- Keeps a frame hooked on a wall-bar rung. Four per frame, 12,000 a year, one design for two places.
- Place A: against the end of a level 38.1 mm square arm, pointing down. The arm's underside rests on the rung; the finger's top must stay at least 3 mm below the arm's top face, to leave room for an end cap.
- Place B: on the end of a 38.1 mm square post, covering it and pointing past its side, which rests on the rung.
- The rung is 40 mm across. The finger must reach at least 40 mm past the resting face.
- Arm or post and finger together must pass through a 150 mm gap between rungs.
- The rung pushes the finger outwards with 1,040 N, about 20 mm past the resting face; no set at 1.5 times.

One length has to serve both places. At 95 mm, the finger covers the post's 38.1 mm and reaches 57 mm past it. On the arm, set 3.5 mm below the top face, it reaches 60 mm. Either hook is about 100 mm tall and passes between the rungs with room to spare.

Flat tube, 38.1 x 19.05 x 2.5 mm in S355, is as wide as the arm and post, so the sides weld flush, and its shallow depth keeps the hook slim. Bent the weak way its modulus is about 1,440 mm³. The rung's push gives 1,040 N x 20 mm, or 14 MPa; even at the very tip, 60 mm out, it would be 43 MPa.

Two square saw cuts make it. The ends stay open for bought plugs, pressed in after powder coating.

The model, in CadQuery:

```python
"""Hook finger."""

import cadquery as cq

TUBE = 38.1
FLAT = TUBE / 2  # depth of the flat tube
WALL = 2.5
BORE_R = 0.5
FINGER = 95
depth = FLAT
length = FINGER
wall = WALL

bore = (
    cq.Workplane("XY")
    .rect(TUBE - 2 * wall, depth - 2 * wall)
    .extrude(length)
    .edges("|Z")
    .fillet(BORE_R)
)

tube = (
    cq.Workplane("XY")
    .rect(TUBE, depth)
    .extrude(length)
    .edges("|Z")
    .fillet(wall + BORE_R)
    .cut(bore)
)

result = tube
```
